This is the lower half's frame in a suitcase, 50,000 a year; its outline is 480 by 640 mm with 60 mm corners. Heights count from the case's middle plane, depths inward from the outline. Below, it grips a 2.2 mm plastic rim, 6.3 mm deep, between heights -33 and -42, and a 0.8 mm lining. Above, it locates in the lid frame's groove, at depths 8.7 to 11.4 mm, with its mouth at 11.5 and its floor at 15.5. Between them, latches 20.6 mm wide and 12.3 mm high must stand at most 3 mm proud. A 0.5 mm vinyl facing lies under them, up to height 10.5, and a 0.8 mm decorative strip runs round between heights -17.5 and -36.5. On the front, from the middle: handle screws (M4) at 65.3 and 96.3 mm, latch rivets (3 mm) at 149 and 228, and latch bolts swinging through 24 by 5.2 mm at 207. At the rear, 3.2 mm hinge rivets sit at 136 and 164 mm, at heights -2.5 and -28.5. The handle pulls 250 N. It gets wet.

Everything here runs the same all the way round, so one extruded section does it, in 6063 aluminium, bent to a loop and anodised against the wet.

The latches set the channel: its floor lies 10.7 mm deep and is 1.8 mm thick, because handle and latches pull on it. Its free edge becomes a tongue 1.7 mm thick, which enters the groove by 4 mm with 0.5 mm of play a side. The tip is tapered to find its way in.

The plastic rim sits in a slot 3.2 mm wide. A barb on the inner lip bites about 0.3 mm into it. The lip is extruded leaning open and clinched afterwards, as the barb leaves less room than the rim needs.

A shallow hollow between two bands takes a decorative strip and the hinge leaves. The loop's ends meet with a 0.6 mm gap, midway between the rivets of one hinge, which ties them. Holes and bolt slots are pierced after bending, so that they sit true.

The model, in CadQuery:

```python
"""Base loop."""

from math import cos, radians, sin
import cadquery as cq

WIDTH = 480
CORNER = 60
LENGTH = 640
SHELL_IN = 6.3  # depth of the plastic rim's outer face
WALL = 2.2
CLOTH = 0.8
CHANNEL, FRAME, RECESS, FACING_TOP = 11.5, 42, 10.7, 10.5
HOLLOW = [(-3, 17.5), (-4.3, 27), (-4.6, 36.5)]  # the inlay's seat between two bands
FLOOR, WEB, RAIL = 1.8, 1.4, 13.3  # channel floor and wall behind the bands, lip and floor of the slot, inner face of the lid's frame
RIM, BARB_Z, TUCK = 33, 37, 39  # floor of the shell's slot, barb on its inner lip, edge of the lining
BITE = 0.4
TONGUE_OUT, TONGUE_IN, TONGUE_TOP = 9.2, 10.9, 15.5
TONGUE_TAPER, FLARE = (0.45, 2), 0.7  # lead-ins of tongue and slot
BUTT = 0.6  # gap at the ends of loops and strips, under one hinge
RIVET_HOLE = 3.1
BLIND_HOLE = 3.3
SCREW_HOLE = 4.5
HINGE_Y = 150
LEAF_RIVET_Z = 28.5
LEAF_PITCH = 28
SEAT = 3.4
SEAT_LEAN = 3
BLOCK_Z = -2.5
LATCH_Y = 201
LATCH_RIVETS = (-27, 52)
SLOT_X = -6
SLOT_L = 24
SLOT_W = 5.2
SPAN = 60
CORE_R = 12
MOUNT_SCREWS = (-7, 24)
MOUNT_Y = SPAN + CORE_R + 0.3


def pair(pitch):
    return -pitch / 2, pitch / 2


LATCH_HOLES = [(end * (LATCH_Y - x), 0) for end in (-1, 1) for x in LATCH_RIVETS]
BLOCK_HOLES = [(end * HINGE_Y + y, BLOCK_Z) for end in (-1, 1) for y in pair(LEAF_PITCH)]
MOUNT_HOLES = [(end * (MOUNT_Y + x), 0) for end in (-1, 1) for x in MOUNT_SCREWS]
BASE_LEAF_HOLES = [(end * HINGE_Y + y, 0) for end in (-1, 1) for y in pair(LEAF_PITCH)]
BOLT_SLOTS = [(end * (LATCH_Y - SLOT_X), 0) for end in (-1, 1)]


def hoop(section):
    """A section (x outward, y down) led once round the case; its ends butt under a hinge, whose leaf is riveted to both."""
    plan = (
        cq.Workplane("XY")
        .moveTo(WIDTH / 2, 0)
        .lineTo(WIDTH / 2, LENGTH / 2 - CORNER)
        .tangentArcPoint((-CORNER, CORNER))
        .lineTo(CORNER - WIDTH / 2, LENGTH / 2)
        .tangentArcPoint((-CORNER, -CORNER))
        .lineTo(-WIDTH / 2, CORNER - LENGTH / 2)
        .tangentArcPoint((CORNER, -CORNER))
        .lineTo(WIDTH / 2 - CORNER, -LENGTH / 2)
        .tangentArcPoint((CORNER, CORNER))
        .close()
    )
    plane = cq.Plane(origin=(WIDTH / 2, 0, 0), xDir=(1, 0, 0), normal=(0, 1, 0))
    gap = cq.Workplane("XY").box(4 * RAIL, BUTT, 4 * FRAME).translate((-WIDTH / 2, HINGE_Y, 0))
    return cq.Workplane(plane).placeSketch(section).sweep(plan).cut(gap)


SLOT_OUT, SLOT_IN, BARB = SHELL_IN - 0.2, SHELL_IN + WALL + CLOTH, SHELL_IN + WALL - BITE
LIP = [(-SLOT_IN, RIM), (-SLOT_IN, BARB_Z), (-BARB, BARB_Z), (-BARB, BARB_Z + BITE), (-SLOT_IN, TUCK), (-SLOT_IN, FRAME), (-SLOT_IN - WEB, FRAME)]


def base_section():
    """The channel floor rises from the bands and ends in the tapered tongue. The lip is drawn clinched; it is extruded leaning open by 16 degrees."""
    shoulder, (cut, length) = FACING_TOP + FLOOR, TONGUE_TAPER
    # two bands, the hollow between them, and the slot whose barbed lip holds shell and lining
    band = [
        (-2.6, 37), (-2.6, 40), (-3.8, FRAME),
        (FLARE - SLOT_OUT, FRAME), (-SLOT_OUT, FRAME - 2 * FLARE), (-SLOT_OUT, RIM), *LIP,
        (-SLOT_IN - WEB, RIM - WEB), (-4.5 - FLOOR, RIM - WEB), (-4.1 - FLOOR, 24), (-2.3 - FLOOR, CHANNEL + FLOOR),
    ]
    tongue = [
        (-RECESS - FLOOR, CHANNEL + FLOOR), (-RECESS - FLOOR, -shoulder),
        (-TONGUE_IN, -shoulder), (-TONGUE_IN, length - TONGUE_TOP), (cut - TONGUE_IN, -TONGUE_TOP),
        (-TONGUE_OUT - cut, -TONGUE_TOP), (-TONGUE_OUT, length - TONGUE_TOP), (-TONGUE_OUT, -FACING_TOP),
        (-RECESS, -FACING_TOP), (-RECESS, CHANNEL),
    ]
    edge = [(-0.8, CHANNEL), (0, 12.5), (0, 16.2), (-1.2, HOLLOW[0][1])]
    outline = (
        cq.Workplane("XY")
        .moveTo(*HOLLOW[0])
        .threePointArc(HOLLOW[1], HOLLOW[2])
        .polyline(band + tongue + edge, includeCurrent=True)
        .close()
    )
    outer_corners = cq.selectors.BoxSelector((HOLLOW[0][0] + 0.05, 0, -1), (1, FRAME, 1))
    return cq.Sketch().face(outline.val()).vertices(outer_corners).fillet(0.6).reset()


latch_side = cq.Workplane("YZ", origin=(WIDTH / 2 - RECESS, 0, 0))
hinge_side = cq.Workplane("YZ", origin=(RECESS - WIDTH / 2, 0, 0))
lean = radians(SEAT_LEAN)
leaf_seat = cq.Workplane(
    cq.Plane(origin=(SEAT - WIDTH / 2, 0, -LEAF_RIVET_Z), xDir=(0, 1, 0), normal=(-cos(lean), 0, -sin(lean)))
)
holes = [
    (latch_side, LATCH_HOLES, RIVET_HOLE),
    (hinge_side, BLOCK_HOLES, BLIND_HOLE),
    (latch_side, MOUNT_HOLES, SCREW_HOLE),
    (leaf_seat, BASE_LEAF_HOLES, BLIND_HOLE),
]

part = hoop(base_section())
for side, places, d in holes:
    part = part.cut(side.pushPoints(places).circle(d / 2).extrude(2 * FLOOR, both=True))
part = part.cut(latch_side.pushPoints(BOLT_SLOTS).rect(SLOT_L, SLOT_W).extrude(2 * FLOOR, both=True))

result = part
```
